A toothed belt pulls each loader carriage along its runway. Both belt ends meet on the carriage, where a bought toothed plate grips them from above. Design what lies between belt and carriage.

- Carriage deck: flat steel, 12 thick, with four M8 threads at 48 mm across and 80 mm along the belt.
- Belt: HTD 8M, 30 wide, drawn as a plain band 4 thick; the real belt is 5.6 thick, of which 3.4 are teeth. As drawn, its smooth underside runs 15 mm above the deck, its toothed side 19 mm above.
- Clamp plate: 70 x 120 x 15, with the same four holes, the long side along the belt.
- Pull: 1,700 N in either direction, 3,000 N at peak, reversing on every trip.

The belt must enter straight and must not wander sideways. Forty a year.

The belt's height fixes the block's: 19 mm, so that the belt runs level into the clamp with no kink. Length and width follow the clamp plate, 120 x 70.

A channel 32 mm wide and 2 deep guides the 30 mm belt with 1 mm on each side. The clamp lands on the shoulders beside it, so it cannot tilt. The real belt's back, without the teeth, is only 2.2 thick: in a channel 4 deep, like the drawn band, the teeth would stay 1.8 mm short of full mesh and could jump under load. In this one the clamp squeezes the back by 0.2 mm as it lands. The drawn band would reach 2 mm into the channel's floor, so the belt's designer is asked to draw it 2 thick, from 17 to 19 mm above the deck, where the real belt's back runs. Between channel and screw holes 3.5 mm of metal remains.

Four 9 mm holes let M8 screws pass through clamp and seat into the deck. At about 15 kN each and a friction of 0.15 they hold 9 kN, three times the peak pull, so the block needs no dowels.

It is sawn from aluminium 6061-T6 flat and milled, which is quick for a channel and four holes and needs no paint.

The model, in CadQuery:

```python
"""Belt seat."""

import cadquery as cq

CLEAR = {3: 3.4, 4: 4.5, 5: 5.5, 6: 6.6, 8: 9, 10: 11, 12: 13.5, 16: 17.5}
POST = (200, 200, 4)
POST_LENGTH = 1695
PAD_T = 15
PORTAL_Z = 3 * PAD_T + POST_LENGTH + POST[1] / 2
SEAT_T = 10
RUNWAY_Z = PORTAL_Z + POST[1] / 2 + SEAT_T + PAD_T
I_FLANGE, I_WEB = (100, 8), (150, 6)
TRACK_Z = RUNWAY_Z + I_FLANGE[1]
WEB_Z = TRACK_Z + I_WEB[0] / 2
TRAVEL_PULLEY_D = 100
CARRIAGE, CARRIAGE_Z = (674, 760, 12), RUNWAY_Z + 2
DECK_Z = CARRIAGE_Z + CARRIAGE[2]
CLAMP = (70, 120, 15)
CLAMP_SCREWS = (48, 80)
BELT_CHANNEL = (32, 2)  # width and depth; the belt's back is 2.2 thick, and the clamp squeezes it by 0.2
BELT_SEAT_H = WEB_Z - TRAVEL_PULLEY_D / 2 - DECK_Z

seat = (
    cq.Workplane("XY")
    .box(CLAMP[0], CLAMP[1], BELT_SEAT_H, centered=(True, True, False))
    .faces(">Z")
    .workplane()
    .rarray(CLAMP_SCREWS[0], CLAMP_SCREWS[1], 2, 2)
    .hole(CLEAR[8])
    .faces(">Z")
    .workplane(origin=(0, 0, BELT_SEAT_H))
    .rect(BELT_CHANNEL[0], CLAMP[1])
    .cutBlind(-BELT_CHANNEL[1])
)

result = seat
```
